- Closes the side of a drone's hub between two arms, below a removable canopy, and gives the canopy a fixing.
- Datum: hub centre, x forward, y left, z up from the underside of a 2.5 mm hub plate.
- The plate offers 3.4 mm holes at (85, 102) and (42, 129).
- The canopy's lower edge lies at z = 28.5 on straight lines through (141, 41), (104, 105), (39, 145) and (-39, 145). Its 1.3 mm wall leans in 5 degrees as it rises.
- One canopy screw enters at (71, 125), z = 34, square to that wall.
- Arms 40 mm square leave at 30 and 90 degrees, with their axes at z = 25.5.
- Loads are the canopy's weight, rotor wash and handling. Used outdoors, in spray.
- 400 a year; the same piece, turned half round, serves the opposite side.

The piece needs a sloping wall, feet inside it and a lug that rises behind the canopy. Printed in PA12, these come in one piece without a tool, which suits 400 a year.

The wall is 2 mm thick and leans out 10 degrees, so it meets the canopy's outline from a smaller foot. It stops 0.4 mm below the canopy to leave a visible, even seam. Its ends stand 20.8 mm from the arms' axes, 0.8 mm clear of each arm.

Two feet, 8 mm high, rest on top of the plate and take tapping screws from below in 2.3 mm pilots. One lug, 10 mm wide, stands behind the canopy's wall with the same pilot, square to the slope. A solid web ties it down to the skirt, because the lug itself lies above the seam. A fine groove runs down the outside under the screw.

The model, in FreeCAD:

```python
"""Left skirt. Front left and, turned round, rear right.

z runs up from the ground: the underside of the hub plate, the brief's z = 0, lies at BELLY_Z = 563.5.
"""

import math
import FreeCAD as App
import Part
from FreeCAD import Vector

TAPPING_PILOT = 2.3
PIN_Z = 575
AXIS_UP = 14  # the arms' axes over the pins on which the arms fold
HUB_Z = PIN_Z + AXIS_UP
STUB_SQUARE = 40
COLLAR_FOOT = -23
HUB_T = 2.5
DECK_Z = HUB_Z + COLLAR_FOOT  # top of the lower plate
BELLY_Z = DECK_Z - HUB_T
SHELL_QUARTER = [(157, 0), (141, 41), (104, 105), (39, 145)]
SEAM_Z, SEAM_GAP, GROOVE = 592, 0.4, 0.6
CANOPY_WALL, SKIRT_WALL, SHELL_DRAFT, SKIRT_LEAN = 1.3, 2, 5, 10
CROWN_Z = 652
SHELL_SCREW_Z = 597.5
SKIRT_FEET = [(131, 27), (85, 102), (42, 129)]
NOTCH = STUB_SQUARE + 1.6
UP = Vector(0, 0, 1)
BOTH = (-1, 1)


def polar(radius, angle):
    return radius * math.cos(math.radians(angle)), radius * math.sin(math.radians(angle))


def block(x, y, z):
    """A box between two values on each axis."""
    return Part.makeBox(x[1] - x[0], y[1] - y[0], z[1] - z[0], Vector(x[0], y[0], z[0]))


def prism(points, z0, z1):
    """An upright prism on an outline."""
    corners = [Vector(x, y, z0) for x, y in points]
    return Part.Face(Part.makePolygon(corners + corners[:1])).extrude(Vector(0, 0, z1 - z0))


def mirrored(half):
    """The points of an outline that is symmetric about its first axis."""
    return [*half, *[(x, -y) for x, y in reversed(half) if y]]


SKIRT_HOLES = [(i * x, j * y) for x, y in SKIRT_FEET for i in BOTH for j in BOTH]
SHELL_PLAN = mirrored([*SHELL_QUARTER, *[(-x, y) for x, y in reversed(SHELL_QUARTER)]])


def inset(points, by):
    """An anticlockwise outline with every side moved inward."""
    corners = [Vector(x, y, 0) for x, y in points]
    out = []
    for a, b, c in zip(corners[-1:] + corners, corners, corners[1:] + corners[:1]):
        m, n = (UP.cross(v.normalize()) for v in (b - a, c - b))
        p = b + (m + n) * (by / (1 + m.dot(n)))
        out.append((p.x, p.y))
    return out


FOOT_PLAN = inset(SHELL_PLAN, (SEAM_Z - BELLY_Z) * math.tan(math.radians(SKIRT_LEAN)))


def rounded(points, z, radius):
    """A closed wire at height z with its corners rounded."""
    corners = [Vector(x, y, z) for x, y in points]
    arcs = []
    for a, b, c in zip(corners[-1:] + corners, corners, corners[1:] + corners[:1]):
        u, v = (a - b).normalize(), (c - b).normalize()
        half = u.getAngle(v) / 2
        reach = radius / math.tan(half)
        middle_point = b + (u + v).normalize() * (radius / math.sin(half) - radius)
        arcs.append((b + u * reach, middle_point, b + v * reach))
    edges = []
    for arc, following in zip(arcs, arcs[1:] + arcs[:1]):
        edges.append(Part.Arc(*arc).toShape())
        edges.append(Part.LineSegment(arc[2], following[0]).toShape())
    return Part.Wire(edges)


def leaning(points, z0, z1, lean, wall, corner):
    """A prism on an outline at z0 whose sides lean inward."""
    slope = math.radians(lean)
    levels = [
        rounded(inset(points, wall / math.cos(slope) + (z - z0) * math.tan(slope)), z, corner)
        for z in (z0, z1)
    ]
    return Part.makeLoft(levels, True, True)


def slot(length, width, height):
    """An upright slot along x, with the centre of its first round end at the origin."""
    r = width / 2
    end = length - width
    wire = Part.Wire([
        Part.LineSegment(Vector(0, -r, 0), Vector(end, -r, 0)).toShape(),
        Part.Arc(Vector(end, -r, 0), Vector(end + r, 0, 0), Vector(end, r, 0)).toShape(),
        Part.LineSegment(Vector(end, r, 0), Vector(0, r, 0)).toShape(),
        Part.Arc(Vector(0, r, 0), Vector(-r, 0, 0), Vector(0, -r, 0)).toShape(),
    ])
    return Part.Face(wire).extrude(Vector(0, 0, height))


def shell_seat(a, b, share):
    """A screw's place on the canopy's side between two corners; its z points out."""
    a, b = Vector(*a, 0), Vector(*b, 0)
    side = (b - a).normalize()
    out, slope = side.cross(UP), math.radians(SHELL_DRAFT)
    at = a + (b - a) * share + Vector(0, 0, SHELL_SCREW_Z) - out * ((SHELL_SCREW_Z - SEAM_Z) * math.tan(slope))
    normal = out * math.cos(slope) + UP * math.sin(slope)
    return App.Placement(at, App.Rotation(side, normal.cross(side), normal, "ZXY"))


END_SEATS = [shell_seat(SHELL_PLAN[i], SHELL_PLAN[i + 1], share) for i, share in ((0, 0.7), (2, 0.5), (-1, 0.3), (-3, 0.5))]
SHELL_SEATS = [App.Placement(Vector(), App.Rotation(UP, turn)) * seat for turn in (0, 180) for seat in END_SEATS]
middle = 60

sector = inset([(0, 0), polar(400, middle - 30), polar(400, middle + 30)], NOTCH / 2)


def within(x, y):
    return x * math.cos(math.radians(middle)) + y * math.sin(math.radians(middle)) > math.hypot(x, y) * math.cos(math.pi / 6)


feet = [hole for hole in SKIRT_HOLES if within(*hole)]

part = leaning(FOOT_PLAN, BELLY_Z, SEAM_Z - SEAM_GAP, -SKIRT_LEAN, 0, 8)
part = part.cut(leaning(FOOT_PLAN, BELLY_Z, SEAM_Z, -SKIRT_LEAN, SKIRT_WALL, 8 - SKIRT_WALL))

foot_room = prism(inset(FOOT_PLAN, 0.2), DECK_Z, DECK_Z + 8)
for x, y in feet:
    place = App.Placement(Vector(x, y, DECK_Z), App.Rotation(UP, middle))
    part = part.fuse(slot(24, 8, 8).transformed(place.toMatrix()).common(foot_room))
for x, y in feet:
    part = part.cut(Part.makeCylinder(TAPPING_PILOT / 2, 8, Vector(x, y, DECK_Z)))

for seat in (seat for seat in SHELL_SEATS if within(seat.Base.x, seat.Base.y)):
    boss = block((-5, 5), (-5.5, 4.5), (-CANOPY_WALL - 8, -CANOPY_WALL))
    part = part.fuse(boss.transformed(seat.toMatrix()))
    pilot = Part.makeCylinder(TAPPING_PILOT / 2, 20, Vector(0, 0, -10))
    part = part.cut(pilot.transformed(seat.toMatrix()))

    lower = seat * App.Placement(Vector(0, -5.5, 0), App.Rotation(Vector(1, 0, 0), SHELL_DRAFT + SKIRT_LEAN))
    part = part.fuse(block((-5, 5), (-12, 0), (-9, -1.5)).transformed(lower.toMatrix()))
    # the groove under the screw
    groove = block((-GROOVE / 2, GROOVE / 2), (-35, 1), (-GROOVE, 2))
    part = part.cut(groove.transformed(lower.toMatrix()))

part = part.common(prism(sector, BELLY_Z - 1, CROWN_Z))

result = part.removeSplitter()
Part.show(result)
```
